To keep a 13.5 kg battery from jumping when a robot crosses door sills, something must hold it down from above; 100 robots are built a year. Take the battery's middle and the top of the surrounding deck as datum. The battery is 306 mm long and its top is 54.8 mm above the deck. Foam pads 8 mm thick, centred 125 mm either side of the middle, lie on it and are to be squeezed by 2 mm. The deck has four M4 threads at 177 mm lengthwise and 11 mm crosswise from the middle. Terminals begin 50 mm to one side of the centre line, handles 71 mm to both. A jolt may lift the battery with its own weight, 132 N.

A strip bent to a hat reaches over the battery and stands on the deck at both ends. It is laser cut from 2.28 mm DC01 sheet, bent four times and zinc plated.

At 40 mm wide it passes between terminals and handles. Its underside is 60.8 mm above the deck, which leaves 6 mm for each 8 mm pad. The legs stand 161 mm from the middle on their inner faces, 8 mm clear of the battery's ends, and the feet run out to 190 mm.

In a jolt each pad pushes up with 66 N, 36 mm from its leg. That is 2.4 N m on 34.7 mm³, or 69 MPa, about half the yield of this soft sheet. Four bends add up their errors, so the holes are 5.5 mm for M4, and washers cover them.

The part in CadQuery (millimetres):

```python
"""Battery bar."""

import cadquery as cq

SIDES = (1, -1)  # left, right
SLAB = 9.53
PLATE = 4.76
STRIP = 2.28
STRIP_BEND = 2.5
BAND_TOP = 190


def corners(x, y):
    """Four points, symmetric about the origin."""
    return [(a * x, b * y) for a in SIDES for b in SIDES]


FRAME_Z = 122
FRAME_TOP = FRAME_Z + SLAB
DECK_TOP = BAND_TOP + PLATE
BATTERY_H = 115
PAD = 3
FOAM = 8
FOAM_SQUEEZE = 2
BATTERY_Z = FRAME_TOP + PAD
BATTERY_TOP = BATTERY_Z + BATTERY_H
BAR_W, BAR_LEG, BAR_END, BAR_SCREW_X, BAR_SCREW_Y = 40, 162, 190, 177, 11
BAR_HOLE = 5.5  # for M4, with play for four bends
BAR_TOP = BATTERY_TOP + FOAM - FOAM_SQUEEZE - DECK_TOP
BAR_SCREWS = corners(BAR_SCREW_X, BAR_SCREW_Y)

LEG_IN, LEG_OUT = BAR_LEG - STRIP / 2, BAR_LEG + STRIP / 2
BAR_OUTLINE = [
    (-BAR_END, 0),
    (-BAR_END, STRIP),
    (-LEG_OUT, STRIP),
    (-LEG_OUT, BAR_TOP + STRIP),
    (LEG_OUT, BAR_TOP + STRIP),
    (LEG_OUT, STRIP),
    (BAR_END, STRIP),
    (BAR_END, 0),
    (LEG_IN, 0),
    (LEG_IN, BAR_TOP),
    (-LEG_IN, BAR_TOP),
    (-LEG_IN, 0),
]

# edges between the two ends of the bar: inside the bends, and at any height
inside_bends = cq.selectors.BoxSelector(
    (-BAR_LEG - STRIP, -1, STRIP / 2), (BAR_LEG + STRIP, 1, BAR_TOP + STRIP / 2)
)
between_ends = cq.selectors.BoxSelector(
    (-BAR_LEG - STRIP, -1, -1), (BAR_LEG + STRIP, 1, BAR_TOP + 2 * STRIP)
)

bar = (
    cq.Workplane("XZ")
    .polyline(BAR_OUTLINE)
    .close()
    .extrude(BAR_W / 2, both=True)
    .edges("|Y")
    .edges(inside_bends)
    .fillet(STRIP_BEND)
    .edges("|Y and (<Z or >Z)")
    .edges(between_ends)
    .fillet(STRIP_BEND + STRIP)
)
screw_holes = cq.Workplane("XY").pushPoints(BAR_SCREWS).circle(BAR_HOLE / 2).extrude(STRIP)

result = bar.cut(screw_holes)
```
